On the side away from the motor, a robot's hip needs a plate that hangs from the yoke and carries the free pivot of the leg. Measured from the pivot axis, the underside of the yoke's 4 mm top plate is 21.5 mm up, with two edge notches 5.15 mm wide at ±7.2 mm; the pivot is a steel shoulder, 3 mm in diameter and 4.5 mm long between the leg's flange and a 5 mm screw head, and the leg swings 90° each way. Standing on one leg loads the pivot with up to 5 N in any direction across its axis, in dry rooms, and 200 plates are needed a year.

A 4.5 mm shoulder needs a plate a little thinner, so that the screw can be tight while the leg stays free. Birch plywood of 4 mm leaves 0.5 mm of end play.

The shoulder can run in the bare wood: 5 N on 3 x 4 mm is 0.4 MPa, and a hip only swings slowly to and fro. A bush would add a part for no need. The hole is 3.3 mm, and at least 8.6 mm of wood surrounds it.

The plate is 25 mm wide and ends 11 mm below the axis, with its lower corners cut by 9 mm. Two 5 mm tabs fill the yoke's notches through the full 4 mm. They are glued in, as the notches are open at the edge and the load can also pull the plate down. Being spread 14.4 mm apart, they resist twisting of the plate in its own plane better than one tab in the middle. The whole outline is one laser cut.

CAD program (build123d, mm):

```python
"""Idler cheek."""

from build123d import *

T = 4  # birch plywood; the yoke's notches follow the sheet's measured thickness
SHOULDER_D = 3
IDLER_HOLE = SHOULDER_D + 0.3
AXIS_H = 21.5  # from the pivot axis up to the underside of the yoke's top plate
YOKE_W = 25
CHEEK_END, CHEEK_BEVEL = 11, 9
CHEEK_TAB_W, CHEEK_TAB_X = 5, 7.2


def holes(places, d):
    with Locations(*places):
        Circle(d / 2, mode=Mode.SUBTRACT)


def lug(width, end, bevel):
    """A plate from the base at y = AXIS_H to a bevelled end beyond the axis."""
    half = [(width / 2 - bevel, -end), (width / 2, bevel - end), (width / 2, AXIS_H)]
    Polygon(*half, *[(-x, y) for x, y in reversed(half)], align=None)


def cheek():
    lug(YOKE_W, CHEEK_END, CHEEK_BEVEL)
    with Locations((-CHEEK_TAB_X, AXIS_H + T / 2), (CHEEK_TAB_X, AXIS_H + T / 2)):
        Rectangle(CHEEK_TAB_W, T)


with BuildPart() as plate:
    with BuildSketch():
        cheek()
        holes([(0, 0)], IDLER_HOLE)
    extrude(amount=T)

result = plate.part
```
